On the back of a rover's carbon-skinned solar panel, cables must be tied down along an angled course without resting on the wiring below. Five M5 inserts with 13 mm spacers stand ready; from the lowest, in mm across and up, they lie at (0, 0), (0, 197), (0, 413), (43, 433) and (338, 512). Cable ties are wanted at (0, 125), (0, 270), (78, 442) and (303, 503), and a 150 × 16 mm piece of hook tape between the last two inserts. The bundles weigh about half a kilogram, which 6 g at launch makes 30 N. The panel hardly changes length, while its fittings cool from 20 to -130 C. Two are made a year.

The load is small; shrinkage is the problem. Aluminium fixed at both ends of a 200 mm span wants to shorten by 23e-6 × 150 × 200 = 0.7 mm, and a flat strap would pull on the inserts instead. I therefore bend a hump, 7 mm high and 32 long, into each of the two upright spans, where it can flatten a little.

The strap is 5052-H32 sheet, 2 mm thick so that the humps stay soft, and 26 mm wide, which leaves room beside the 16 mm tape. It is cut by laser as one angled piece and then bent.

At each tie point, two slots of 12 × 3 mm lie side by side, so a tie loops through the strap itself.

The sloping leg has no hump. Its 306 mm between screws shrink about 1 mm, of which the play in two round 5.5 mm holes would take half. The other 0.56 mm can't bend a straight strap in tension: it would pull on the inserts, with up to 70,000 × 52 × 0.56 / 306 = 6,700 N if they don't give. So the hole at the uppermost insert is a slot of 5.5 × 8 mm along the leg, which gives 1.5 mm each way. The screw there gets thread lock and is tightened to 0.8 N m only: it clamps with about 0.8 / (0.2 × 0.005) = 800 N, and the strap, held on two faces, slides at about 2 × 0.2 × 800 = 320 N. That should be watched in the cold test.

The part in build123d (millimetres):

```python
"""Harness strap, in the panel's coordinates: the lowest insert is at (-478, 1175), and z = 0 is the strap's underside, 13 above the panel."""

from collections import namedtuple
from build123d import *

PANEL_HALF = 860
STRAP, STRAP_W, STRAP_LIFT, STRAP_T = [(-478, 1160), (-478, 1596), (-122, 1692)], 26, 13, 2
STRAP_HUMPS, HUMP, TIE_SLOT, TIE_SLOTS = (1265, 1485), (16, 7), (12, 3), (1300, 1445)  # the humps let it grow on the carbon; pairs of slots take cable ties
SLIDE_SLOT = (8, 5.5)  # at the uppermost insert: the sloping leg slides there as it shrinks, so that screw is tightened to 0.8 N m only
DOWN = (Align.CENTER, Align.CENTER, Align.MAX)
HERE = Location()
X = Vector(1, 0, 0)
Z = Vector(0, 0, 1)
BOTH = (1, -1)
Screws = namedtuple("Screws", "size length places")
CLEARANCE = {3: 3.4, 4: 4.5, 5: 5.5, 6: 6.6, 8: 9, 10: 11}


def down(points, z):
    """Screws driven from above."""
    return [Pos(x, y, z) for x, y in points]


def pm(*values):
    return [s * v for v in values for s in BOTH]


STRAP_POSTS = [(STRAP[0][0], z) for z in (1175, 1372, STRAP[1][1] - 8)] + [tuple(Vector(STRAP[1]) * (1 - k) + Vector(STRAP[2]) * k)[:2] for k in (0.12, 0.95)]
STRAP_SCREWS = Screws(5, 30, down(STRAP_POSTS, STRAP_LIFT + STRAP_T))


def outline(*corners, radius=0):
    """A face through corners (x, y) or (x, y, own radius)."""
    with BuildSketch(mode=Mode.PRIVATE) as face:
        points = [c[:2] for c in corners]
        turning = sum(a[0] * b[1] - a[1] * b[0] for a, b in zip(points, points[1:] + points[:1]))
        Polygon(*(points if turning > 0 else points[::-1]), align=None)
        for c in corners:
            if r := c[2] if len(c) > 2 else radius:
                fillet(face.vertices().sort_by_distance((*c[:2], 0))[0], r)
    return face.sketch


def folded(points, thickness, radius):
    """The section of a bent sheet whose one face runs through points; the metal lies to their left."""
    ways = [(Vector(b) - Vector(a)).normalized() for a, b in zip(points, points[1:])]
    near, far = [], []
    for point, a, b in zip(points, ways[:1] + ways, ways + ways[-1:]):
        turn, shift = a.cross(b).Z, Z.cross(a + b) * (thickness / (1 + a.dot(b)))
        bend = (0, 0) if abs(turn) < 1e-9 else (radius + thickness, radius) if turn > 0 else (radius, radius + thickness)
        near.append((*point, bend[0]))
        far.append((point[0] + shift.X, point[1] + shift.Y, bend[1]))
    return outline(*near, *reversed(far))


def seen_from(frame, screws):
    return [frame.inverse() * place for place in screws.places]


def drill(screws, frame=HERE):
    """Clearance holes, in the piece that stands in frame."""
    with Locations(*seen_from(frame, screws)):
        Cylinder(CLEARANCE[screws.size] / 2, screws.length + 2, align=DOWN, mode=Mode.SUBTRACT)


(x, low), knee, end = STRAP[0], Vector(STRAP[1]), Vector(STRAP[2])
humps = [point for z in STRAP_HUMPS for point in ((z - HUMP[0], 0), (z, HUMP[1]), (z + HUMP[0], 0))]
slots = [Pos(x, z) * Rot(0, 0, 90) for z in TIE_SLOTS] + [Pos(knee + (end - knee) * k) * Rot(0, 0, X.get_angle(end - knee)) for k in (0.22, 0.85)]
with BuildPart() as strap:
    extrude(Plane.YZ * folded([(low - 9, 0), *humps, (end.Y + STRAP_W, 0)], STRAP_T, STRAP_T), PANEL_HALF, both=True)
    extrude(folded([(x + STRAP_W / 2, low), (knee.X + STRAP_W / 2, knee.Y - 10), (end.X + 3, end.Y - 13)], STRAP_W, 1), STRAP_LIFT, dir=Z, mode=Mode.INTERSECT)
    with BuildSketch():
        with Locations(*[place * Pos(0, y) for place in slots for y in pm(5)]):
            SlotOverall(*TIE_SLOT)
        with Locations(Pos(*STRAP_POSTS[-1]) * Rot(0, 0, X.get_angle(end - knee))):
            SlotOverall(*SLIDE_SLOT)
    extrude(amount=STRAP_T, mode=Mode.SUBTRACT)
    drill(STRAP_SCREWS._replace(places=STRAP_SCREWS.places[:-1]), Pos(0, 0, STRAP_LIFT))  # the last screw has the slot

result = strap.part
```
